This part carries a robot's whole trunk on the waist roll servo. The trunk arrives finished and is lowered onto the pelvis as the last big step. Datum: the middle of the roll axis, X forward, Z up.

- Servo discs, front and rear: faces at x = ±23, 28 across, 10 mm boss, M2.5 threads on a 22 circle.
- Only the rear disc drives. The front one idles.
- Waist plate above: underside at z = 24. M2 threads are reached through it at x = 9 and -7, y = ±10.5.
- Travel ±30°. The corners of the servo's rails then rise to z = 19.4.
- Stall torque 7.3 N m about X.
- Two a year, from a shop without dies.

Two discs facing apart and a plate above call for a U, laser-cut and folded from 5052-H32. The thickness comes from the drive. All torque enters the rear leg and reaches the plate's screws by twisting the 28 mm wide base. At 3 mm that is 7,300 / (0.312 × 28 × 3²) = 93 MPa. At 2 mm it would be about 205, more than this alloy bears in shear.

The trunk comes from above, so the boss seats are slots, 10.2 wide and open at the legs' free ends. Five M2.5 screws per leg sit on the closed half of the circle. The legs run 3.2 past the axis.

The fork is 46.3 wide inside for discs 46 apart, and its screws draw it shut. The inside of the base lies 21 from the axis, which leaves the rail corners 1.6 mm at full roll.

The part in build123d (millimetres):

```python
"""Waist fork. The horn drives only its rear leg, so its base takes the servo's 7.3 N m in torsion: 93 MPa.

Drawn upside down: the origin is on the roll axis, the base at z = -24 and the legs point up. Turn it 180 degrees about X to fit it."""

import math
from collections import namedtuple
from build123d import *

SHEET, THIN, THICK = 2, 1.5, 3
RADIUS = {THIN: 1.5, SHEET: 2, THICK: 4}  # inside a fold
CLEAR = {2: 2.2, 2.5: 2.7, 3: 3.4}  # clearance holes, ISO 273
FORK_PLAY = 0.3  # a folded fork is this much wider than what it takes, and its screws draw it shut
BOSS_PLAY = 0.2  # a hole round a horn's boss
Servo = namedtuple("Servo", "name screw head tail body_tail body_half width_half depth_half lug lug_t side_x side_y end_x end_y horn_d horn_face circle boss socket_y")
MX64 = Servo("MX64", 2.5, 13, 48.1, 42, 14.3, 20.1, 20.5, 17, 3.5, 17.3, (7, -15, -37), 11, -45.3, 28, 23, 22, 10, -27)  # Dynamixel MX-64 case and HN05 horn
RING_HALF = range(180, 361, 45)
WAIST_PITCH_X = 5
PAST_AXIS = 3.2
WAIST_FORK_W, WAIST_FORK_H = 28, 24
WAIST_SERVO_Y = 19.5
WAIST_CRADLE_SCREWS = [(x, y) for x in (4, -12) for y in (-9, 9)]
X = Vector(1, 0, 0)
Y = Vector(0, 1, 0)


def ring(servo, angles):
    """Places on a horn's screw circle."""
    return [(servo.circle / 2 * math.cos(math.radians(a)), servo.circle / 2 * math.sin(math.radians(a))) for a in angles]


def across(points):
    """The points, and their mirror images across y = 0."""
    return [(x, s * y) for x, y in points for s in (-1, 1)]


def channel(plane, gap, height, t=SHEET):
    """Section of a U: the outside of its base on the plane's x axis, legs toward +y."""
    r = RADIUS[t]
    with BuildSketch(plane) as section:
        RectangleRounded(gap + 2 * t, 3 * height, r + t, align=(Align.CENTER, Align.MIN))
        with Locations((0, t)):
            RectangleRounded(gap, 3 * height, r, align=(Align.CENTER, Align.MIN), mode=Mode.SUBTRACT)
        Rectangle(2 * gap, height, align=(Align.CENTER, Align.MIN), mode=Mode.INTERSECT)
    return section.sketch


def notch(servo, way):
    """An open seat for a horn's boss at the origin, its mouth toward y = way."""
    d = servo.boss + BOSS_PLAY
    with BuildSketch() as seat:
        with Locations((0, way * d / 2)):
            SlotCenterToCenter(d, d, rotation=90)
    return seat.sketch


WAIST_SCREWS = [(WAIST_PITCH_X + x, WAIST_SERVO_Y + y) for x, y in WAIST_CRADLE_SCREWS]
WAIST_INNER_SCREWS = across([p for p in WAIST_SCREWS if p[1] < WAIST_SERVO_Y])
s = MX64
width = WAIST_FORK_W
height = WAIST_FORK_H
base_holes = {CLEAR[2]: WAIST_INNER_SCREWS}
t = THICK

with BuildPart() as fork:
    extrude(channel(Plane((0, 0, -height), X, -Y), 2 * s.horn_face + FORK_PLAY, height + PAST_AXIS, t), amount=width / 2, both=True)
    fillet(fork.edges().filter_by(Axis.X).group_by(Axis.Z)[-1], 2)
    with BuildSketch(Plane.YZ):
        add(notch(s, 1))
        with Locations(ring(s, RING_HALF)):
            Circle(CLEAR[s.screw] / 2)
    extrude(amount=2 * s.horn_face, both=True, mode=Mode.SUBTRACT)
    with BuildSketch(Plane.XY.offset(-height)):
        for d, points in base_holes.items():
            with Locations(points):
                Circle(d / 2)
    extrude(amount=t, mode=Mode.SUBTRACT)

result = fork.part
```
